Design the stop that ends the swing of a lift's lock-release handle in both directions, fixed inside a cross beam beside the handle's shaft. From the shaft's axis, a double crank has two opposite arms with pin centres at 33 mm and round ends of 9 mm radius; it swings from 70 to 110 degrees above the horizontal, its hub has a radius of 19 mm, and it occupies the space 15.5 to 25.5 mm from the beam's vertical wall, with a moving link from 26.5 mm onward, which has 1 mm of side play either way. A 300 N shove at 670 mm on the handle puts 201 Nm into the shaft, the beam is 100 mm high inside with the shaft 43 mm above its floor, and the yearly need is 800.

At 70 degrees the upper arm's end reaches 33 × cos 70° + 9 = 20.3 mm sideways from the shaft. At 110 degrees the lower arm reaches the same line. One straight face therefore stops both ends of the swing, and the 19 mm hub clears it by 1.3 mm.

The contacts lie 31 mm above and below the shaft, so a 72 mm high plate covers both with 5 mm over, and its lower end stays 7 mm above the beam's floor. It stands out 25 mm from the beam's wall and catches 9.5 mm of the crank's 10 mm. The link's side play can bring it to 25.5 mm, which leaves 0.5 mm between them. A 26 mm wide plate would take the crank's full thickness, but the link would rub on it.

The shove gives 201 Nm / 31 mm = 6.5 kN. It acts 20.25 mm from the wall, in the middle of the strip that the crank touches, but only 5 mm from the plate's upper or lower end, so at 45 degrees it spreads over about 5 + 20.25 = 25.25 mm of the height. On a 25.25 × 15 mm section it bends the plate to about 140 MPa. Plain S235, which yields at 235 MPa, is enough: a laser-cut rectangle, welded in and painted with the beam.

The model, in FreeCAD:

```python
"""Crank stop. One arm of the crank meets it at each end of the handle's swing.

The arms meet the face at z = 0, whose middle is level with the shaft's axis and 20.3 mm beside it.
X is square to the beam's wall, and Y is upright.
"""

import FreeCAD as App
import Part
from FreeCAD import Vector

CRANK_STOP_W = 25  # clears the link at the end of its side play
CRANK_STOP_H = 72
CRANK_STOP_T = 15

result = Part.makeBox(
    CRANK_STOP_W,
    CRANK_STOP_H,
    CRANK_STOP_T,
    Vector(-CRANK_STOP_W / 2, -CRANK_STOP_H / 2, 0),
)
Part.show(result)
```
